- Four of these hold up the electronics tray inside a mobile robot's welded steel hull, two on each side wall.
- Datum: the wall's inner face, and the tray's underside as height zero.
- The tray is fixed by one M5 screw per support, put in from above, 18.5 mm from the wall. Nobody can hold a nut below.
- The wall is 1.5 mm mild steel, flat here, and gets its paint after this part is on it.
- Load: up to 30 N down at the screw, from the heaviest corner of the tray in a 3 g shock.
- Dry, inside a closed hull.
- Quantity: 480 a year.

A plain angle does this: a 30 mm shelf under the tray and a 20 mm leg flat against the wall, 50 mm long. It is laser-cut from 1.5 mm S235, the wall's own material and thickness, so it welds without burning through either, and it takes one fold.

The load bends the shelf at its root: 30 N × 18.5 mm / 18.75 mm³ = 30 MPa, far below yield, so no gusset is needed.

The screw needs a captive thread, so the shelf has a 6.4 mm hole for an M5 clinch nut, pressed in from below before welding. The 30 mm width leaves 11.5 mm from the hole's centre to the free edge, enough metal round the nut.

The model, in CadQuery:

```python
"""Tray ledge. z = 0 is the tray's underside; y = 0 is the middle of the hull, so the wall's inner face lies at y = -254.5."""

import cadquery as cq


def corners(x, y):
    return [(i * x, j * y) for i in (-1, 1) for j in (-1, 1)]


CLINCH_HOLE = {3: 4.2, 4: 5.4, 5: 6.4, 6: 8.7}
SHEET = 1.5
HULL_Y = 256
LEDGE_L = 50
LEDGE_W = 30
TRAY_HOLES = corners(80, 236)

y, half = SHEET - HULL_Y, LEDGE_L / 2
ledge = (
    cq.Workplane("YZ")
    .moveTo(y, -20)
    .lineTo(y, -2 * SHEET)
    .tangentArcPoint((2 * SHEET, 2 * SHEET))
    .lineTo(y + LEDGE_W, 0)
    .lineTo(y + LEDGE_W, -SHEET)
    .lineTo(y + 2 * SHEET, -SHEET)
    .tangentArcPoint((-SHEET, -SHEET))
    .lineTo(y + SHEET, -20)
    .close()
    .extrude(half, both=True)
)
ledge = (
    ledge.copyWorkplane(cq.Workplane("XY"))
    .pushPoints([(0, TRAY_HOLES[0][1])])
    .hole(CLINCH_HOLE[5], 12)
)

result = ledge
```
